- Holds a two-part plastic liner on a robot's turret. Six cables and hoses slide through the liner as the arm swings.
- Mounting: a flat milled pad 107 mm long and 28 mm wide, with two M5 threads 96 mm apart on its long centre line, 10 mm deep.
- Liner, centred between the threads and standing on the pad: 75.4 mm wide and 44 mm high, top corners rounded 3 mm. Its waist is 20.6 mm long between projecting ears, and the holder sits in this waist.
- Load: side pull and rubbing from the moving harness, in both directions.
- Exposed to cement dust and wiping; nothing may chafe the cables.
- One per robot, 200 a year.

The liner needs holding down and sideways, so a hat-shaped strap over it does the whole job. Its inside is 76 x 44 mm: 0.3 mm free at each side, and flush on top so that the screws hold the liner down. A width of 20 mm drops into the 20.6 mm waist, and the ears stop the liner sliding along the harness.

The strap is 2.28 mm stainless 304, laser cut and bent four times. Stainless needs no paint that the liner could rub off. The inside bend radius is one thickness, which clears the liner's 3 mm corners.

The feet carry 5.5 mm holes 96 mm apart. The foot's bend ends 42.6 mm from centre and an M5 head begins at 43.8 mm, so the head sits flat. The feet end 8 mm beyond the holes, giving 112 mm overall. They overhang the pad by about 2 mm at each end, but the screw heads press within it.

The model, in CadQuery:

```python
"""Harness guide."""

import cadquery as cq

CLEARANCE_M5 = 5.5
THICK_SHEET = 2.28
CLAMP_WIDE = 20
CLAMP_SPAN = 76
GUIDE_H = 44
CLAMP_SCREWS = [(-48, 0), (48, 0)]

inner = CLAMP_SPAN / 2
outer = inner + THICK_SHEET
top = GUIDE_H + THICK_SHEET
end = CLAMP_SCREWS[-1][0] + 8


def at_bend(edge):
    return abs(edge.Center().x) < outer + 1


# The section of a bent sheet; the inside radius is one thickness
strap = (
    cq.Workplane("XZ")
    .polyline([
        (-end, 0), (-inner, 0), (-inner, GUIDE_H), (inner, GUIDE_H), (inner, 0), (end, 0),
        (end, THICK_SHEET), (outer, THICK_SHEET), (outer, top),
        (-outer, top), (-outer, THICK_SHEET), (-end, THICK_SHEET),
    ])
    .close()
    .extrude(CLAMP_WIDE / 2, both=True)
)
strap = strap.edges("|Y").edges("not (<Z or >Z)").filter(at_bend).fillet(THICK_SHEET)
strap = strap.edges("|Y").edges("<Z or >Z").filter(at_bend).fillet(2 * THICK_SHEET)

result = (
    strap.copyWorkplane(cq.Workplane("XY", origin=(0, 0, THICK_SHEET)))
    .pushPoints(CLAMP_SCREWS)
    .hole(CLEARANCE_M5, THICK_SHEET)
)
```
